A rider leans on this armrest to get out of a wheelchair. It stands in an upright socket of 22.5 mm bore and 55 mm depth, open at the bottom and slit to clamp, with an 8 mm bolt crossing from side to side 9 mm below the mouth. From the centre of that mouth, the arm pad runs from 98 to 382 mm ahead, 45 mm outboard, rising from 208 to 218 mm above; it is a foam sleeve for 22 mm tube. The worst load is 760 N straight down, 357 mm ahead of the mouth. Ten are needed a year, for use in pool spray.

The load lies 357 mm ahead and 45 mm outboard, a lever of 360 mm. That makes 760 N × 360 mm = 274 N·m at the socket's mouth, and the socket leaves room for only a 22 mm tube. With a 3.18 mm wall the stress is 343 MPa. That is beyond 6061-T6, so the armrest is 42CrMo4 tube, ordered tempered to at least 650 MPa yield, and painted against the spray.

One tube makes the whole arm. It leaves the socket upright, leans 45 mm outward to give the rider's hips room, and turns forward under the pad. The lean starts about 20 mm above the mouth, so the clamped part is straight.

The main bend has a radius of 105 mm. It ends just before the pad begins, so the foam sleeve slides onto straight tube.

The bolt's hole is 8.1 mm, a close fit that stops the arm from twisting. It runs from side to side, where the forward load bends the tube least. The foot reaches 10 mm through the socket, and water runs out of it.

The part in CadQuery (millimetres):

```python
"""Armrest left, drawn where it stands on the chair.

The centre of the socket's mouth is at (77, -190, 495); ahead is -X, outboard is -Y and up is Z.
"""

import math
import cadquery as cq

CLOSE = {8: 8.1}  # holes for bolts that carry a moment in shear
A_SEAT = 190
X_SOCKET = 77
Z_ARM_BOLT = 486
ARM_TUBE, ARM_WALL, ARM_BEND, Z_ARM_FOOT, Z_ARM_KINK, X_ELBOW, A_ARM, Z_ELBOW, ARM_RISE = 22.23, 3.18, 105, 430, 530, 92, 235, 699, 2
ARM_REACH = 397

# Chrome-moly tube: a transfer puts 760 N on the end of the pad, which is 340 MPa at the socket.
y = -A_SEAT
rise = math.radians(ARM_RISE)
corners = [
    cq.Vector(X_SOCKET, y, Z_ARM_FOOT),
    cq.Vector(X_SOCKET, y, Z_ARM_KINK),
    cq.Vector(X_ELBOW, -A_ARM, Z_ELBOW),
    cq.Vector(X_ELBOW - ARM_REACH * math.cos(rise), -A_ARM, Z_ELBOW + ARM_REACH * math.sin(rise)),
]
path = cq.Wire.makePolygon(corners).fillet(ARM_BEND)

piece = (
    cq.Workplane("XY", origin=corners[0].toTuple())
    .circle(ARM_TUBE / 2)
    .circle(ARM_TUBE / 2 - ARM_WALL)
    .sweep(path)
)

# A hole right through the tube
bolt_hole = (
    cq.Workplane("XZ", origin=(X_SOCKET, y, Z_ARM_BOLT))
    .circle(CLOSE[8] / 2)
    .extrude(ARM_TUBE, both=True)
)

result = piece.cut(bolt_hole)
```
